Electricians may bring the supply into a valve's terminal box from either end, and this part closes the entry that they leave unused, against oil splash and dust in an indoor machine hall. The entry is a G1/2 internal thread (20.96 mm by 1.814 mm pitch), 14.5 mm deep from the flat end of a hexagonal boss about 26 mm across flats, in a box of glass-filled PBT, and behind the thread the hole narrows to 15 mm. It carries no pressure and only the torque of fitting, must come out with a common hand tool so that it can change ends, and is needed 3,000 times a year.

Nothing loads this plug except the key that turns it, so a plastic one will do. Polypropylene withstands mineral oil, and it is softer than the glass-filled box, so any wear falls on the plug's thread. I mould it: thread, flange and key socket then come out of the tool together.

The thread is 8 mm long, or 8/1.814 = 4.4 turns, inside the 14.5 mm entry. A flange of 22.5 mm stops against the end of the boss and covers the mouth of the thread. Its closure against splash is still to be tested.

A hexagon socket for a common 10 mm key lets the plug stand only 1.5 mm proud. It measures 10.3 mm across flats at the mouth, and the draft takes off 2 × 8 × tan 0.5° = 0.14 mm, which leaves 10.16 mm at the floor. A mouth of just 10 mm would leave 9.86 mm there, where a full 10 mm key jams. Its 1.5 mm floor keeps the box closed.

Solid plastic between socket and thread would cool slowly and sink, which would spoil the thread. A ring-shaped hollow, 8 mm deep from the inner end, leaves about 1.5 mm of wall under the thread's root. It ends level with the flange's underside, and the flange's 1.5 mm joins socket and thread. A hollow only 5 mm deep would leave about 4 mm of solid plastic behind the 3 mm of thread next to the flange, which could then sink.

The part in FreeCAD (millimetres):

```python
"""Conduit plug."""

import math

import FreeCAD as App
import Part
from FreeCAD import Vector

MOULD_DRAFT = 0.5
ENTRY_D = 20.96
CONDUIT_PLUG_D, CONDUIT_PLUG_T, CONDUIT_PLUG_L, CONDUIT_PLUG_AF = 22.5, 1.5, 8, 10.3  # clears a 10 mm key down to the floor
CONDUIT_PLUG_HUB, CONDUIT_PLUG_BORE = 13.3, 15.7


def turned(*outline):
    """A solid of revolution about z, from (diameter, z) corners."""
    points = [Vector(d / 2, 0, z) for d, z in outline]
    profile = Part.Face(Part.makePolygon(points + points[:1]))
    return profile.revolve(Vector(0, 0, 0), Vector(0, 0, 1), 360)


def hexagon(af, z):
    """A hexagonal wire at height z, with flats af apart and a corner on +y."""
    radius = af / 2 / math.cos(math.radians(30))
    angles = [math.radians(30 + 60 * i) for i in range(6)]
    points = [Vector(radius * math.cos(a), radius * math.sin(a), z) for a in angles]
    return Part.makePolygon(points + points[:1])


tip, hub, skirt = -CONDUIT_PLUG_L, CONDUIT_PLUG_HUB, CONDUIT_PLUG_BORE
# by the draft, over the depth that socket and hollow share
narrowing = 2 * CONDUIT_PLUG_L * math.tan(math.radians(MOULD_DRAFT))

# the hollow ends level with the flange's underside
plug = turned((0, tip), (hub, tip), (hub + narrowing, 0), (skirt - narrowing, 0), (skirt, tip), (ENTRY_D, tip), (ENTRY_D, 0),
              (CONDUIT_PLUG_D, 0), (CONDUIT_PLUG_D, CONDUIT_PLUG_T), (0, CONDUIT_PLUG_T))
rim = [e for e in plug.Edges if abs(e.BoundBox.ZMin - CONDUIT_PLUG_T) < 1e-3 and isinstance(e.Curve, Part.Circle)]
plug = plug.makeFillet(0.8, rim)

# the hexagon socket narrows towards its floor
socket = Part.makeLoft([hexagon(CONDUIT_PLUG_AF, CONDUIT_PLUG_T),
                        hexagon(CONDUIT_PLUG_AF - narrowing, CONDUIT_PLUG_T + tip)], True, True)

result = plug.cut(socket)
Part.show(result)
```
